A cover for a racing quadcopter's camera and electronics; 2,000 a year. Datum: the deck's centre, nose -y, z up, mm.

- Camera: 19 wide, 17.5 lens reaching 12 ahead of a tilt axis at y -43.5, z 15. It looks out 20 to 45° up; the cover ends its travel.
- Camera mounts: seats at x ±13.5, y -45.5, z 12.5, 14.6 across; holes 11.2 across with flats 8 apart, rising 51° rearward.
- Deck: z -2 to 0; its nose, 22 wide from y -31 forward, ends at y -54.
- Fixings: M2 threads in the ends of a bar, x ±11.75, y -39, z 2, rising 5° outward; M2 posts at (±6, 51), tops at z 22.
- Transmitter: 27 square, centred at y 34; the plug on top of it reaches z 19.5.
- Control board: z 5.4 to 7. It juts out through both sides of the cover between y -18 and 15, to x ±22, and to x -26 at the USB socket.
- Leads and USB leave sideways between y -25 and 8, below z 15; the rear motors' leads leave low down, as far back as y 25.
- Propellers: 88.9 discs at (±62.2, ±58), z 10 to 15.
- A light board, up to 27.2 wide, lies on the roof, y -18 to 38; its leads pass through at y -13.5.
- It bears the craft, 3 N, upside down.

The cover must be thin, tough and narrow between the propellers. I mould it in nylon with a 1.4 mm wall: about 26 mm wide at the nose, 33 mm over the transmitter.

The face leans back 43° over an undercut chin. The mould opens 36° forward of vertical, almost along the chin, so the chin releases freely. The sides lean 1.5° for draft. Slides form the nose seats and their holes. Roof holes are slots, because the slanting pull shifts by 1 mm through the wall.

The window is 20.6 mm wide and leaves 1.5 mm each side of the lens. A sill inside it stops the lens at 15°, and the window's upper part at 54°.

Behind the hood the roof drops to z 23.4, just over the posts, with a tray 0.4 mm deep that locates the light. The sides are open over the control board, for leads, USB and cooling air; further back a short skirt covers most of the transmitter's sides.

CAD program (FreeCAD, mm):

```python
"""Canopy."""

import math

import FreeCAD as App
import Part
from FreeCAD import Vector

M2_CLEAR = 2.2
WALL = 1.4
SIDE_DRAFT = 1.5
PULL_TILT = 36  # the mould opens forward and up, along the chin
CANOPY_FOOT, CANOPY_BELT = -1.5, 12.5  # lower edge of the nose; height at which the widths hold
CHIN_FOOT_Y, CHIN_Y, CHIN_Z, FACE_SLOPE, FACE_BEVEL, CHIN_BEVEL = -56.5, -63, 8, 47, 1, 0.5
ROOF = 23.4
CANOPY_ROWS = [
    (-66, 13, 27, 4.5, 31.5),
    (-42, 13, 27, 4.5, 31.5),
    (-32, 13, 24.5, 7.5, 28),
    (-20, 13, 21, 11.2, ROOF),
    (-4, 13.3, 21, 11.5, ROOF),
    (12, 15.6, 21, 13.8, ROOF),
    (26, 16.3, 21, 14.5, ROOF),
    (42, 16.5, 21, 14.7, ROOF),
    (60, 16.5, 21, 14.7, ROOF),
]
SHOULDER_R, INSIDE_R = 2.2, 0.6
WINDOW_W, WINDOW_FROM, WINDOW_CORNER, WINDOW_TO, WINDOW_BEVEL = 20.6, 2.8, 25.5, 29.5, 15  # up the face from the chin
SIDE_OPENING = [(-35, -3), (-33, 5), (-29, 15), (-23, 17.8), (6, 18.8), (16, 8.5), (28.5, 8), (32, 12.3), (47, 13.5), (47, -3)]  # y, z
SILL_W, SILL_T, SILL_FROM = 8, 2.2, 10  # under the lens, along its axis: ends the tilt
SKIRT_END_Y, TAIL_Y, TAIL_W = 44, 56, 18
TRAY_DEPTH, TRAY_PLAY = 0.4, 0.2
LIGHT_WIRE_Y, LIGHT_WIRE_HOLE = -13.5, 3.6
ROOF_SLOT = 1.1  # straight flanks of the roof's holes, on which the mould halves meet
SEAT_X = 13.5  # flat seats for the discs and the nose screws
CAMERA_Y = -43.5
CAMERA_Z = 15
TILT_RANGE = (15, 54)
LENS_D = 17.5
LENS_FRONT = 12
DISC_Y = -45.5
DISC_Z = 12.5
DISC_D = 14.6
DISC_CLOCK = math.degrees(math.atan2(CAMERA_Z - DISC_Z, CAMERA_Y - DISC_Y))
SPIGOT_D = 11.2
SPIGOT_FLATS = 8
NOSE_BAR_Y = -39
NOSE_SEAT_D, NOSE_SCREW_Z, NOSE_HOLE = 4.6, 2, 2.4
NOSE_SCREW_RISE = 5  # degrees: a straight driver passes over the front arm's light
TAIL_POST_X = 6
TAIL_POST_Y = 51
ROOF_LIGHT_ROWS = [(-18, 10.2), (-4, 10.6), (12, 12.8), (26, 13.5), (38, 13.6)]  # y, half width

X_AXIS, Z_AXIS = Vector(1, 0, 0), Vector(0, 0, 1)


def rounded_edges(points, radii):
    """The edges of a closed polygon with rounded corners; the last one joins the last corner to the first."""
    bends = []
    for k, (point, radius) in enumerate(zip(points, radii)):
        if not radius:
            bends.append((point, None, point))
            continue
        back = (points[k - 1] - point).normalize()
        ahead = (points[(k + 1) % len(points)] - point).normalize()
        half = back.getAngle(ahead) / 2
        setback = radius / math.tan(half)
        middle = point + (back + ahead).normalize() * (radius / math.sin(half) - radius)
        bends.append((point + back * setback, middle, point + ahead * setback))
    edges = []
    for k, (start, middle, end) in enumerate(bends):
        if middle is not None:
            edges.append(Part.Arc(start, middle, end).toShape())
        edges.append(Part.LineSegment(end, bends[(k + 1) % len(bends)][0]).toShape())
    return edges


def rounded_outline(corners, z=0):
    """A wire at height z from corners (x, y, radius)."""
    return Part.Wire(rounded_edges([Vector(x, y, z) for x, y, _ in corners], [c[2] for c in corners]))


def both_sides(corners):
    """The corners of the +x side, from front to rear, and their mirror images."""
    return corners + [(-x, y, radius) for x, y, radius in reversed(corners) if x]


def blended(rows, at):
    """The row at any place, on a curve through the rows that never overshoots them."""
    rates = [[(v - u) / (b[0] - a[0]) for u, v in zip(a, b)] for a, b in zip(rows, rows[1:])]
    inner = [[2 * p * q / (p + q) if p * q > 0 else 0 for p, q in zip(a, b)] for a, b in zip(rates, rates[1:])]
    slopes = [rates[0], *inner, rates[-1]]
    k = min(sum(row[0] <= at for row in rows[1:]), len(rows) - 2)
    step = rows[k + 1][0] - rows[k][0]
    t = (at - rows[k][0]) / step
    return [
        (1 + 2 * t) * (1 - t) ** 2 * a + t * (1 - t) ** 2 * step * p + t * t * (3 - 2 * t) * b + t * t * (t - 1) * step * q
        for a, b, p, q in zip(rows[k], rows[k + 1], slopes[k], slopes[k + 1])
    ]


TAIL_PLACES = [(side * TAIL_POST_X, TAIL_POST_Y) for side in (1, -1)]
NOSE_SCREW_AXES = [
    App.Placement(
        Vector(side * SEAT_X, NOSE_BAR_Y, NOSE_SCREW_Z),
        App.Rotation(Z_AXIS, Vector(side, 0, math.tan(math.radians(NOSE_SCREW_RISE)))),
    )
    for side in (1, -1)
]  # z from the deck
FACE = App.Placement(Vector(0, CHIN_Y, CHIN_Z), App.Rotation(X_AXIS, FACE_SLOPE))
CHIN = App.Placement(
    Vector(0, CHIN_Y, CHIN_Z),
    App.Rotation(X_AXIS, math.degrees(math.atan2(CHIN_Z - CANOPY_FOOT, CHIN_Y - CHIN_FOOT_Y))),
)


def below(shape, plane, offset=0):
    """The part of a solid under a plane, which may be offset along its normal."""
    size = 400
    above = Part.makeBox(size, size, size, Vector(-size / 2, -size / 2, offset))
    above.Placement = plane
    return shape.cut(above).Solids[0]


def edges_on(shape, plane, offset=0):
    """The edges that lie in a plane."""
    to_plane = plane.inverse()
    return [
        e for e in shape.Edges
        if all(abs(to_plane.multVec(p).z - offset) < 1e-3 for p in [e.CenterOfMass] + [v.Point for v in e.Vertexes])
    ]


def canopy_section(y, inset, foot):
    """Leaning sides, bevelled shoulders and a flat roof, inset from the outer skin."""
    _, half, shoulder, roof_half, roof = blended(CANOPY_ROWS, y)
    lean = math.tan(math.radians(SIDE_DRAFT))
    bevel = math.atan2(roof - shoulder, half - roof_half)
    shoulder -= inset * math.tan(math.radians(45) - bevel / 2)
    side = [
        (half - inset + (CANOPY_BELT - foot) * lean, y, foot),
        (half - inset + (CANOPY_BELT - shoulder) * lean, y, shoulder),
        (roof_half - inset * math.tan(bevel / 2), y, roof - inset),
    ]
    points = [Vector(*p) for p in side] + [Vector(-px, py, pz) for px, py, pz in side[::-1]]
    return Part.Wire(rounded_edges(points, [0] + [SHOULDER_R - inset] * 4 + [0]))


def canopy_form(inset=0, foot=CANOPY_FOOT):
    """The solid within the outer skin or, inset by the wall, the room under it."""
    first, last, count = CANOPY_ROWS[0][0], CANOPY_ROWS[-1][0], 21
    sections = [canopy_section(first + (last - first) * k / count, inset, foot) for k in range(count + 1)]
    form = Part.makeLoft(sections, True, False, False, 8)
    form = below(form, FACE, -inset)
    if not inset:
        rim = [e for e in edges_on(form, FACE) if e.BoundBox.ZMax > CHIN_Z and e.CenterOfMass.y > first + 0.1]
        form = form.makeChamfer(FACE_BEVEL, rim)
    form = below(form, CHIN, -inset)
    if not inset:
        for side in (1, -1):  # the face's bevel runs on down the chin's edges
            corner = max(edges_on(form, CHIN), key=lambda e: side * e.CenterOfMass.x)
            start, end = [v.Point for v in corner.Vertexes]
            along = (end - start).normalize()
            out = CHIN.Rotation.multVec(Z_AXIS) + Vector(side, 0, 0)
            out = out - along * out.dot(along)
            form = below(form, App.Placement(start, App.Rotation(Z_AXIS, out)), -CHIN_BEVEL)
    else:
        on_face, on_chin = edges_on(form, FACE, -inset), edges_on(form, CHIN, -inset)
        front = on_face + [e for e in on_chin if not any(e.isSame(other) for other in on_face)]
        form = form.makeFillet(INSIDE_R, [e for e in front if e.CenterOfMass.z > foot + 0.1])
    return form


def lens_window():
    """Round below, gabled above, and bevelled all round."""
    def outline(grow, depth):
        half, centre = WINDOW_W / 2 + grow, WINDOW_FROM + WINDOW_W / 2
        corners = [(half, centre), (half, WINDOW_CORNER + grow / 2), (0, WINDOW_TO + grow), (-half, WINDOW_CORNER + grow / 2), (-half, centre)]
        points = [FACE.multVec(Vector(x, y, depth)) for x, y in corners]
        edges = rounded_edges(points, [0] + [5 + grow] * 3 + [0])
        lowest = FACE.multVec(Vector(0, centre - half, depth))
        edges[-1] = Part.Arc(points[-1], lowest, points[0]).toShape()
        return Part.Wire(edges)

    flare = math.tan(math.radians(WINDOW_BEVEL))
    return Part.makeLoft([outline((depth + WALL) * flare, depth) for depth in (-WALL - 0.3, 1)], True, True)


def lens_sill():
    """A ledge inside the window, on which the lens lies at its lowest tilt."""
    sill = Part.makeBox(SILL_W, SILL_T, LENS_FRONT, Vector(-SILL_W / 2, -LENS_D / 2 - SILL_T, SILL_FROM))
    sill.Placement = App.Placement(Vector(0, CAMERA_Y, CAMERA_Z), App.Rotation(X_AXIS, 90 - TILT_RANGE[0]))
    return below(sill, FACE, -WALL / 4)


def canopy_openings(reach=25):
    """What the shell lacks, out to that reach: the open sides over the control board, and the tail beyond the roof."""
    side = Part.Wire(rounded_edges(
        [Vector(-reach, y, z) for y, z in SIDE_OPENING],
        [3 if CANOPY_FOOT < z and y < SKIRT_END_Y else 0 for y, z in SIDE_OPENING],
    ))
    sides = Part.Face(side).extrude(Vector(2 * reach, 0, 0))
    half = CANOPY_ROWS[-1][1] + 1
    outline = rounded_outline(
        both_sides([(TAIL_W / 2, TAIL_Y, 5), (half, SKIRT_END_Y - 1, 0), (reach, SKIRT_END_Y - 1, 0), (reach, TAIL_Y + reach, 0)]),
        CANOPY_FOOT - 2,
    )
    tail = Part.Face(outline).extrude(Vector(0, 0, ROOF + 10))
    # bevels the roof's end along the pull, for the gate
    gate = Part.makeBox(2 * half, 2 * WALL, 4 * WALL, Vector(-half, 0, -2 * WALL))
    gate.Placement = App.Placement(Vector(0, TAIL_Y, ROOF - WALL), App.Rotation(X_AXIS, PULL_TILT))
    return sides.fuse([tail, gate])


def roof_light_outline(grow=0, z=0):
    side = [(half + grow, y) for y, half in ROOF_LIGHT_ROWS]
    side[0], side[-1] = (side[0][0], side[0][1] - grow), (side[-1][0], side[-1][1] + grow)
    radii = [2 + grow, *[60] * (len(side) - 2), 2 + grow]
    return rounded_outline(both_sides([(x, y, r) for (x, y), r in zip(side, radii)]), z)


def light_tray():
    """A shallow seat for the roof light, its walls sloped to leave the mould."""
    return Part.makeLoft([roof_light_outline(TRAY_PLAY + rise, ROOF - TRAY_DEPTH + rise) for rise in (0, 1)], True, True)


def spigot(reach):
    """Round, with two flats that key the disc to the canopy."""
    r, flat = SPIGOT_D / 2, SPIGOT_FLATS / 2
    half = math.sqrt(r ** 2 - flat ** 2)
    a, b = Vector(-reach, half, -flat), Vector(-reach, half, flat)
    c, d = Vector(-reach, -half, flat), Vector(-reach, -half, -flat)
    outline = Part.Wire([
        Part.Arc(a, Vector(-reach, r, 0), b).toShape(),
        Part.LineSegment(b, c).toShape(),
        Part.Arc(c, Vector(-reach, -r, 0), d).toShape(),
        Part.LineSegment(d, a).toShape(),
    ])
    body = Part.Face(outline).extrude(Vector(2 * reach, 0, 0))
    body.Placement = App.Placement(Vector(0, DISC_Y, DISC_Z), App.Rotation(X_AXIS, DISC_CLOCK))
    return body


def nose_seats():
    reach = SEAT_X + 1
    screw_seats = Part.makeCylinder(NOSE_SEAT_D / 2, 2 * reach, Vector(-reach, NOSE_BAR_Y, NOSE_SCREW_Z), X_AXIS)
    for axis in NOSE_SCREW_AXES:  # square to the screws
        screw_seats = below(screw_seats, axis)
    disc_seats = Part.makeCylinder(DISC_D / 2, 2 * SEAT_X, Vector(-SEAT_X, DISC_Y, DISC_Z), X_AXIS)
    return [screw_seats, disc_seats]


def nose_holes(reach=SEAT_X + 1):
    screws = Part.makeCylinder(NOSE_HOLE / 2, 2 * reach, Vector(-reach, NOSE_BAR_Y, NOSE_SCREW_Z), X_AXIS)
    return spigot(reach).fuse(screws)


def roof_holes():
    z = ROOF - WALL - 0.3
    r, half = M2_CLEAR / 2, ROOF_SLOT / 2
    outlines = []
    for x, y in TAIL_PLACES:
        a, b = Vector(x + r, y - half, z), Vector(x + r, y + half, z)
        c, d = Vector(x - r, y + half, z), Vector(x - r, y - half, z)
        outlines.append(Part.Wire([
            Part.LineSegment(a, b).toShape(),
            Part.Arc(b, Vector(x, y + half + r, z), c).toShape(),
            Part.LineSegment(c, d).toShape(),
            Part.Arc(d, Vector(x, y - half - r, z), a).toShape(),
        ]))
    wire_half = (ROOF_SLOT + 2) / 2
    outlines.append(rounded_outline(
        both_sides([(LIGHT_WIRE_HOLE / 2, LIGHT_WIRE_Y - wire_half, 1), (LIGHT_WIRE_HOLE / 2, LIGHT_WIRE_Y + wire_half, 1)]), z
    ))
    holes = [Part.Face(outline).extrude(Vector(0, 0, WALL + 0.6)) for outline in outlines]
    return holes[0].fuse(holes[1:])


canopy = canopy_form().fuse(nose_seats())
canopy = canopy.cut(canopy_form(WALL, CANOPY_FOOT - 1))
for opening in (canopy_openings(), lens_window(), light_tray(), nose_holes(), roof_holes()):
    canopy = canopy.cut(opening)
canopy = canopy.fuse(lens_sill()).removeSplitter()

result = canopy
Part.show(result)
```
